This cover closes the rear half of a driverless vehicle's chassis, below a load deck that stays on during service. Datum: the floor midway between the drive wheels; y to the rear, z up.

- It meets the front cover at y 0. The floor plate below reaches x ±360 and y 522. A skirt, 0.8 outside that outline, covers what lies under z 50; behind y 376 and round the end it rises to z 68, outside the cover.
- Deck underside: z 260. Two sensors hang from it to z 247 at y 400, from x ±354 outward, and their cables to z 252. Deck spacers, 20 across, stand at x -219 and 241, y 235; a cable bundle, up to 34 across, at x 230, y 300.
- Wheels of 200 mm at y 0 sit in liners of 134.5 radius about z 110.
- M6 fixings: posts at x ±78, y 470, z 164, whose screws stand in 8.2 mm sleeves; lugs at the sides, y 173, z 80, reached through 36 mm cups.
- A laser scanner, 62 across at y 466, looks out at z 186.
- A switch knob, 40 across, at x -118, y 418 to 445, z 207, stays within reach.
- The end wall holds two 22 mm fittings.
- 40 a year.

A shell over 700 mm wide at 40 a year suits vacuum forming: one simple tool, 6 mm ABS sheet, and openings routed afterwards. The walls, with the one that is trimmed off at the seam, add about 0.47 m² to a plan of 0.36 m², so forming thins the sheet to about 0.43 of its thickness: 2.6 mm on average, a little under the 3 mm drawn. The walls lean 1.5 degrees so that it leaves the tool, and the edges are rounded so that the sheet doesn't thin there.

Since the deck stays on, the cover must slide out backwards. The skirt laps 18 over its end wall, so the skirt is unscrewed too, and comes off before the cover or with it. Its top is at 250, 10 below the deck. The two sensors hang 3 lower than that, and the cover's rounded shoulders pass them by only 0.3, so it is let down by 4 once it is clear of the wheel liners. Slots 54 wide run from the front edge past the spacers, and the right one runs on to y 322 for the cables.

Behind y 428 the top steps down to 175, so the scanner's plane at 186 passes 11 above it. The scanner stands in a notch 66 wide, and another notch bares the switch knob.

Dimples bring the skin down onto the two posts, where the screw heads sit sunk. Each wheel opening has a radius of 136, just outside the liner. Its edge is square, because a bevel would lock the cover on the tool.

CAD program (build123d, mm):

```python
"""Rear cover."""

import math
from functools import cache
from build123d import *

SIDES = (-1, 1)
CLEAR = {3: 3.4, 4: 4.5, 5: 5.5, 6: 6.6, 8: 9.0, 10: 11.0}  # ISO 273 medium
HALF_W, HALF_L = 360, 522
NOSE_X, CORNER_Y, CORNER_R, NOSE_R = 192, 462, 105, 120
CORNER_ANGLE = math.degrees(math.atan2(HALF_L - CORNER_Y, HALF_W - NOSE_X))
COVER_Z, NOSE_Z, TAIL_Z, HUMP_Z = 50, 185, 175, 250
COVER_T, DRAFT, COVER_EDGE, BLEND, COVER_SEAM = 3, 1.5, 7, 6, 1
RAMP_Y, TAIL_BLOCK = (160, 400), (328, 428)
BOSS_Y, BOSS_W, BOSS_Z, BOSS_H = 266, (98, 74), 168, 4
ARCH_Z = 110
ARCH_R = 136
CUP_Y = 173
CUP_Z = 80
CUP_D = 36
DIMPLE_D, DIMPLE_FLOOR, NOSE_POST, TAIL_POST = 38, 24, (78, -446, 55), (78, 470, 45)  # x, y, height of the posts
STOP_D = 22
COVER_SLOT = (54, 12)
SCANNER_NOTCHES, NOTCH_W, NOTCH_R = ((-396, 66), (439, 120)), 66, 25  # middle and length, in the front and the rear cover
KNOB_NOTCH, KNOB_NOTCH_Y, KNOB_NOTCH_Z = (52, 40, 10), 424, 183  # the isolator's knob looks out here
CHARGE_AT, RELEASE_AT = (-140, 90), (140, 90)  # charging socket and brake release in the tail's wall
FLOOR_T = 4.76
CASTOR_H = 106
CASTOR_PAD_T = 7.94
CASTOR_PAD_TOP = CASTOR_H + CASTOR_PAD_T
BRIDGE_TOP = CASTOR_PAD_TOP + FLOOR_T
DIMPLE_DEPTH = NOSE_Z - COVER_T - BRIDGE_TOP - NOSE_POST[2]
SPACER_X = 230
SPACER_Y = (-235, -50, 235)
HARNESS_SLOT = 322
ISOLATOR_AT = (-118, 392)
X = Vector(1, 0, 0)
Y = Vector(0, 1, 0)
CUT = Mode.SUBTRACT


def sin(degrees):
    return math.sin(math.radians(degrees))


def cos(degrees):
    return math.cos(math.radians(degrees))


def tan(degrees):
    return math.tan(math.radians(degrees))


def corners_of(width, length, x=0, y=0):
    return [(x + i * width / 2, y + j * length / 2) for j in SIDES for i in SIDES]


def mirrored(corners):
    """An outline that is symmetric in x, from its right half."""
    return [*corners, *[(-x, *rest) for x, *rest in reversed(corners)]]


def outline(corners):
    """A polygon; a corner (x, y, r) is rounded."""
    with BuildSketch() as sketch:
        Polygon(*[c[:2] for c in corners], align=None)
        for x, y, *radius in corners:
            if radius:
                fillet(sketch.vertices().sort_by_distance((x, y, 0))[0], radius[0])
    return sketch.sketch


def prism(sketch, start, end, plane=Plane.XY, mode=Mode.ADD):
    """A sketch on a plane, extruded from start to end along the plane's normal."""
    return extrude(plane.offset(start) * sketch, end - start, dir=plane.z_dir, mode=mode)


def spun(profile, mode=Mode.ADD):
    """A profile of (diameter, z), revolved about z."""
    return revolve(Plane.XZ * outline([(d / 2, *rest) for d, *rest in profile]), Axis.Z, mode=mode)


def block(xs, ys, zs, mode=Mode.ADD):
    with Locations((min(xs), min(ys), min(zs))):
        Box(*(abs(b - a) for a, b in (xs, ys, zs)), align=Align.MIN, mode=mode)


def slab(width, length, start, end, radius=0, at=(0, 0), plane=Plane.XY, mode=Mode.ADD):
    corners = corners_of(width, length, *at)
    prism(outline([(*corners[k], radius) if radius else corners[k] for k in (0, 1, 3, 2)]), start, end, plane, mode)


def rounds(diameter, start, end, points=((0, 0),), plane=Plane.XY, mode=Mode.ADD):
    with Locations(*[plane.location * Pos(u, v, (start + end) / 2) for u, v in points]):
        Cylinder(diameter / 2, abs(end - start), mode=mode)


def holes(diameter, start, end, points=((0, 0),), plane=Plane.XY):
    rounds(diameter, start, end, points, plane, CUT)


ALONG_X = Plane.YZ  # sketches in (y, z)


def plan(inset=0.0, back=None):
    """The chassis from above; with back, its front part as far as that y."""
    w, l = HALF_W - inset, HALF_L - inset
    front = [(NOSE_X - inset * tan(CORNER_ANGLE / 2), -l, NOSE_R - inset), (w, -CORNER_Y + inset * tan(45 - CORNER_ANGLE / 2), CORNER_R - inset)]
    return mirrored(front + ([(x, -y, r) for x, y, r in front[::-1]] if back is None else [(w, back)]))


@cache
def drafted(inset, turn=0):
    """The covers' leaning side walls as one solid, which runs past their rim and their seam."""
    with BuildPart() as part:
        extrude(Pos(0, 0, COVER_Z - 40) * Rot(0, 0, turn) * outline(plan(inset - 40 * tan(DRAFT), 120)), HUMP_Z, taper=DRAFT)
    return part.part


def side_wall(side, inset=0.0):
    """The plane of a cover's side: x along the chassis, y up from the rim."""
    return Plane((side * (HALF_W - inset), 0, COVER_Z), Y * side, (side * cos(DRAFT), 0, sin(DRAFT)))


def trim_wall(side):
    """The plane that a side's openings are routed square to, while the cover lies on its other side."""
    return Plane((side * HALF_W, 0, COVER_Z), Y * side, (side * cos(DRAFT), 0, -sin(DRAFT)))


NOSE_WALL, TAIL_WALL = (Plane((0, e * HALF_L, COVER_Z), X * -e, (0, e * cos(DRAFT), sin(DRAFT))) for e in SIDES)


def blend(radius, keep=lambda middle: True):
    """Rounds the edges that the last feature has left."""
    fillet([edge for edge in edges(Select.NEW) if keep(edge @ 0.5)], radius)


def bosses(inset, y):
    grow, high = -inset * tan(22.5), BOSS_Z - COVER_Z
    slope = (BOSS_W[0] - BOSS_W[1]) / 2 / high
    shape = outline(mirrored([(BOSS_W[0] / 2 + grow + 1 + 25 * slope, -25, 14 + grow), (BOSS_W[1] / 2 + grow + 1, high + grow + 1, 14 + grow)]))
    with BuildPart(mode=Mode.PRIVATE) as boss:
        extrude(shape, BOSS_H + 1, taper=45)
        fillet(boss.edges().group_by(Axis.Z)[-1], COVER_EDGE + 1 - inset)
    for side in SIDES:
        add(side_wall(side, inset + 1).location * Pos(side * y, 0) * boss.part)
        blend(BLEND - 1 + inset)


def dimples(inset, post, top):
    floor, rim = -inset - DIMPLE_DEPTH, -inset
    grow = 2 * inset * tan(math.degrees(math.atan2(2 * DIMPLE_DEPTH, DIMPLE_D - DIMPLE_FLOOR)) / 2)
    with BuildPart(mode=Mode.PRIVATE) as dimple:
        spun([(0, floor), (DIMPLE_FLOOR + grow, floor, BLEND + inset), (DIMPLE_D + grow, rim, COVER_EDGE + 1 - inset), (DIMPLE_D + 16, rim), (DIMPLE_D + 16, 5), (0, 5)])
    add([Pos(side * post[0], post[1], top) * dimple.part for side in SIDES], mode=CUT)


@cache
def rear_form(inset):
    """The rear cover's outside as a solid, or what lies inset inside it."""
    shift, (w, l) = inset * tan(9), (v - inset for v in TAIL_BLOCK)
    with BuildPart() as step:
        foot, head = Vector(RAMP_Y[1] - shift, TAIL_Z - inset), Vector(RAMP_Y[0] - shift, HUMP_Z - inset)
        beyond = head + (head - foot) / 2
        prism(outline([(600, foot.Y), (foot.X, foot.Y, 60 + inset), (beyond.X, beyond.Y), (600, beyond.Y)]), -400, 400, ALONG_X)
        extrude(Pos(0, 0, TAIL_Z - 20) * outline(mirrored([(w, -100), (w, l, 26 - inset)])), HUMP_Z, taper=2 * DRAFT, mode=CUT)
        blend(BLEND + inset, lambda middle: middle.Z < beyond.Y - 1)
    with BuildPart() as top:
        block((-390, 390), (-200, 590), (0, HUMP_Z - inset))
        add(step.part, mode=CUT)
        blend(COVER_EDGE + 2 - inset, lambda middle: middle.Z > HUMP_Z - inset - 0.01)
    with BuildPart() as part:
        add(drafted(inset, 180))
        bosses(inset, BOSS_Y)
        add(top.part, mode=Mode.INTERSECT)
        blend(COVER_EDGE - inset, lambda middle: middle.Y > -100)
        dimples(inset, TAIL_POST, TAIL_Z)
    return part.part


def arch_outline(radius):
    """On a side wall, open to the rim."""
    with BuildSketch() as sketch:
        with Locations((0, ARCH_Z - COVER_Z)):
            Circle(radius)
            Rectangle(2 * radius, ARCH_R + 10, align=(Align.CENTER, Align.MAX))
    return sketch.sketch


def cover(form, end, post):
    """Vacuum-formed ABS, trimmed at rim and seam and routed for the wheels and cups. Slots round the deck's spacers let it slide out under the deck.
    The arch has a square edge, since a bevel would lock it on the tool"""
    add(form(0))
    add(form(COVER_T), mode=CUT)
    block((-400, 400), (-600, 600), (0, COVER_Z), CUT)
    block((-400, 400), (end * COVER_SEAM, -end * 200), (0, 300), CUT)
    for side in SIDES:
        wall = trim_wall(side)
        prism(arch_outline(ARCH_R), -20, 20, wall, CUT)
        holes(CUP_D + 0.6, -20, 20, [(side * end * CUP_Y, CUP_Z - COVER_Z)], wall)
    holes(CLEAR[8], COVER_Z + 80, NOSE_Z, [(s * post[0], post[1]) for s in SIDES])
    for side in SIDES:
        slab(COVER_SLOT[0], 2 * SPACER_Y[-1] + COVER_SLOT[0], HUMP_Z - 10, HUMP_Z + 1, COVER_SLOT[1], (side * SPACER_X, 0), mode=CUT)


def scanner_notch(k, start, end, shift=0):
    middle, length = SCANNER_NOTCHES[k]
    slab(NOTCH_W, length, start, end, NOTCH_R, (0, middle - shift), mode=CUT)


with BuildPart() as part:
    cover(rear_form, 1, TAIL_POST)
    scanner_notch(1, TAIL_Z - 10, HUMP_Z + 1)
    slab(COVER_SLOT[0], 2 * HARNESS_SLOT, HUMP_Z - 10, HUMP_Z + 1, COVER_SLOT[1], (SPACER_X, 0), mode=CUT)  # for the harness
    slab(*KNOB_NOTCH[:2], KNOB_NOTCH_Z, HUMP_Z + 1, KNOB_NOTCH[2], (ISOLATOR_AT[0], KNOB_NOTCH_Y), mode=CUT)
    holes(STOP_D + 0.5, -10, 5, [CHARGE_AT, RELEASE_AT], TAIL_WALL)

result = part.part
```
